Thirty times a year we need the fixed trailing edge of a drone's centre wing. It completes the aerofoil behind the skins and has no moving parts.

Datum: y aft from the leading edge, z up from the chord line. The skins and a wooden web between them end in one plane at y 198. There the wing reaches from z -5.7 to z 9.3, and the skins are 1 mm thick. The chord ends at y 240, z 0. The length is 1,320 mm, with a constant section.

The piece is bonded to that plane and must carry on the lines of both skins. Air load on it is at most 45 N over the whole length. People will lift the aircraft by it and knock it in a van, so a knife edge is no good. Weight this far aft is unwelcome.

The section is a plain wedge and never changes, so a sawn spruce moulding fits the job. It is light, stiff along its length, bonds well and can be sanded and painted.

It begins 0.09 mm behind the joint plane at almost the full 15 mm height and tapers straight to 1.6 mm at y 240. That blunt end survives handling.

A solid wedge would weigh about 205 g. I groove it from the front, 18 mm deep, and leave walls 3 mm thick above and below. That takes out about 65 g. The rear 24 mm stays solid, because knocks land there.

The two walls are also the glue faces. Each covers the end of a skin and nearly 2 mm of the web next to it, so the edge ties all three together.

CAD program (build123d, mm):

```python
"""Centre edge."""

from build123d import *

SEAM = 0.09
CHORD = 240
CENTRE_HALF = 660
PANEL = 1450
UPPER_SHARE = 0.62  # of the thickness, above the chord plane
SKIN_END, END_THICK, EDGE_THICK = 198, 15, 1.6  # the skins end at the rear web; a spruce edge follows
EDGE_GROOVE, EDGE_WALL = 18, 3
END_TOP, END_BOTTOM = END_THICK * UPPER_SHARE, END_THICK * (UPPER_SHARE - 1)
AILERON_FROM = 430
AILERON_TO = 1400
AILERON_GAP = 1.5


def edge_section(first):
    """The spruce trailing edge, from y = first."""
    share = (CHORD - first) / (CHORD - SKIN_END)
    return [(first, (END_BOTTOM + EDGE_THICK / 2) * share - EDGE_THICK / 2), (CHORD, -EDGE_THICK / 2), (CHORD, EDGE_THICK / 2), (first, (END_TOP - EDGE_THICK / 2) * share + EDGE_THICK / 2)]


EDGE_Y = SKIN_END + SEAM
EDGE_LENGTHS = {"centre": 2 * CENTRE_HALF, "inner": AILERON_FROM - AILERON_GAP, "tip": PANEL - SEAM - AILERON_TO - AILERON_GAP}


def grooved_edge():
    """The long fixed edges are grooved from the front."""
    front, floor = edge_section(EDGE_Y), edge_section(EDGE_Y + EDGE_GROOVE)
    return [*front, *[(y, z + way * EDGE_WALL) for (y, z), way in ((front[3], -1), (floor[3], -1), (floor[0], 1), (front[0], 1))]]


length = EDGE_LENGTHS["centre"]
section = grooved_edge()

with BuildPart() as edge:
    with BuildSketch(Plane.YZ):
        Polygon(*section, align=None)
    extrude(amount=length / 2, both=True)

result = edge.part
```
